- Divides a cartridge locker into two levels for boxes up to 130 mm tall.
- Datum: inner left wall x = 0, locker front y = 0, top of locker floor z = 0.
- Right wall at x = 154.5, back at y = 187. The door opening ends at z = 308.
- The door's lock reaches back to y = 31 around z = 154, and the door's hinge edge also sweeps to y = 31.
- Both side walls are flat steel, 1.5 mm on the left and 1 mm on the right.
- Load: 5 kg of cartridges, possibly all at the middle.
- 1,200 a year, in a dry room. The shelf need not come out.

The lock sits at about half height, just where the shelf wants to be, so the shelf starts at y = 35 and clears lock and door by 4 mm. Its top is at z = 163. That leaves 153 mm below its lip and 145 mm above it within the opening.

It is 1 mm DC01, laser cut and folded. Two 20 mm side flanges turn down for spot welds to the walls, and a 10 mm front lip stiffens the edge that hands touch. The shelf is powder coated with the body.

Even as a flat strip without lip or fixed ends, 50 N at mid-span gives 50 × 154.5 / 4 / 25.3 mm³ = 76 MPa, about half the least yield to expect.

The model, in FreeCAD:

```python
"""Locker shelf. The origin is at the left wall, level with the shelf's front and top: x = 0, y = 35, z = 163 from the brief's datum."""

import FreeCAD as App
import Part
from FreeCAD import Vector

D = 300
WALL = 1.5
THIN = 1
FLANGE = 20
REAR = D - 2 * WALL
DIVIDER_X = 156
BAY_W = DIVIDER_X - WALL
LOCKER_SHELF_Y = 145
LOCKER_SHELF_LIP = 10

depth = REAR - LOCKER_SHELF_Y
lip = LOCKER_SHELF_LIP
bend = 2 * THIN  # outer bend radius


def profile(points, bends):
    """Closed face through the points; bends gives the arc centre for each side that is curved, by the index of its first point."""
    edges = []
    for i, start in enumerate(points):
        end = points[(i + 1) % len(points)]
        if i in bends:
            centre = bends[i]
            radius = (start - centre).Length
            middle = centre + (start + end - centre * 2).normalize() * radius
            edges.append(Part.Arc(start, middle, end).toShape())
        else:
            edges.append(Part.LineSegment(start, end).toShape())
    return Part.Face(Part.Wire(edges))


# Shelf with its front lip
front_centre = Vector(bend, bend, -bend)
front = profile(
    [
        Vector(bend, depth, 0),
        Vector(bend, bend, 0),
        Vector(bend, 0, -bend),
        Vector(bend, 0, -lip),
        Vector(bend, THIN, -lip),
        Vector(bend, THIN, -bend),
        Vector(bend, bend, -THIN),
        Vector(bend, depth, -THIN),
    ],
    {1: front_centre, 5: front_centre},
).extrude(Vector(BAY_W - 2 * bend, 0, 0))

# Shelf with its side flanges
left_centre = Vector(bend, bend, -bend)
right_centre = Vector(BAY_W - bend, bend, -bend)
sides = profile(
    [
        Vector(BAY_W, bend, -FLANGE),
        Vector(BAY_W, bend, -bend),
        Vector(BAY_W - bend, bend, 0),
        Vector(bend, bend, 0),
        Vector(0, bend, -bend),
        Vector(0, bend, -FLANGE),
        Vector(THIN, bend, -FLANGE),
        Vector(THIN, bend, -bend),
        Vector(bend, bend, -THIN),
        Vector(BAY_W - bend, bend, -THIN),
        Vector(BAY_W - THIN, bend, -bend),
        Vector(BAY_W - THIN, bend, -FLANGE),
    ],
    {1: right_centre, 3: left_centre, 7: left_centre, 9: right_centre},
).extrude(Vector(0, depth - bend, 0))

# The lip runs the full width below the bend
lip_ends = Part.makeBox(BAY_W, THIN, lip - bend, Vector(0, 0, -lip))

result = front.fuse(sides).fuse(lip_ends).removeSplitter()
Part.show(result)
```
